- The moving end stop of a robot's base axis: a finger on the turning column pushes it along a rail until it meets a rubber buffer.
- The arm must turn 180° each way and then be stopped 1 to 4° later.
- Rail: a straight T-slot, 32 mm wide and 10 mm high at the foot, with a 21 mm neck. Heights count from its floor; the rail's top is at 19 mm.
- Buffers: near faces 90 mm each side of the rail's middle, up to 23 mm high.
- Turning finger: 50 mm wide along its path, 257 mm from the axis, its lower end at 35 mm. The plate that carries it is at 83 mm.
- Worst push: 29 kN, from the drive's peak torque.
- 400 a year; grease and dust.

Foot length and finger width together set where the arm stops. A 76 mm foot between buffers 180 mm apart travels 52 mm each way. The turning finger's half width is 25 mm and mine is 18, so the arm passes the half turn by 52 − 43 = 9 mm. At 257 mm radius that is 2°.

The finger is 20 × 36 mm with its long side along the push. It reaches 59 mm, overlaps the turning finger by 24 mm and stays 24 mm under the plate. The push acts about 28 mm above the foot's rib: 29,000 × 28 / (20 × 36² / 6) = 190 MPa.

A plain foot would be too weak. The push would act about 42 mm above the buffer's reaction and tip the slide in its slot, so the foot's ends would take 29,000 × 42 / 76 = 16 kN each. They stand 20 mm out from the finger: 16,000 × 20 / (31 × 9.5² / 6) = 690 MPa, while quenched and tempered 42CrMo4 bar of this thickness yields at about 650 MPa. So a rib 20 mm wide runs along the foot's whole 76 mm, up to 19 mm above the foot's underside. The rib fits the rail's neck, passes under the turning finger and brings the bending stress down to 16,000 × 20 / (20 × 19² / 6) = 270 MPa. That calls for 42CrMo4 rather than plain carbon steel.

I mill it in one piece from flat bar, so no weld lies at the loaded corner. The foot is 31 × 9.5 mm, half a millimetre free on each side and above.

The part in CadQuery (millimetres):

```python
"""Stop slide."""

import cadquery as cq

STANDING = (True, True, False)
SLIDE_LENGTH = 76
T_SLOT, T_NECK, SLIDE_PLAY = (32, 10), 21, 0.5  # width and height of the slot's foot
SLIDE_FINGER, SLIDE_HIGH = 36, 59
SLIDE_RIB = 19  # height of the rib that stiffens the foot; it ends level with the rail's top

foot = cq.Workplane("XY").box(
    T_SLOT[0] - 2 * SLIDE_PLAY, SLIDE_LENGTH, T_SLOT[1] - SLIDE_PLAY, centered=STANDING
)
rib = cq.Workplane("XY").box(T_NECK - 2 * SLIDE_PLAY, SLIDE_LENGTH, SLIDE_RIB, centered=STANDING)
finger = cq.Workplane("XY").box(T_NECK - 2 * SLIDE_PLAY, SLIDE_FINGER, SLIDE_HIGH, centered=STANDING)

result = foot.union(rib).union(finger)
```
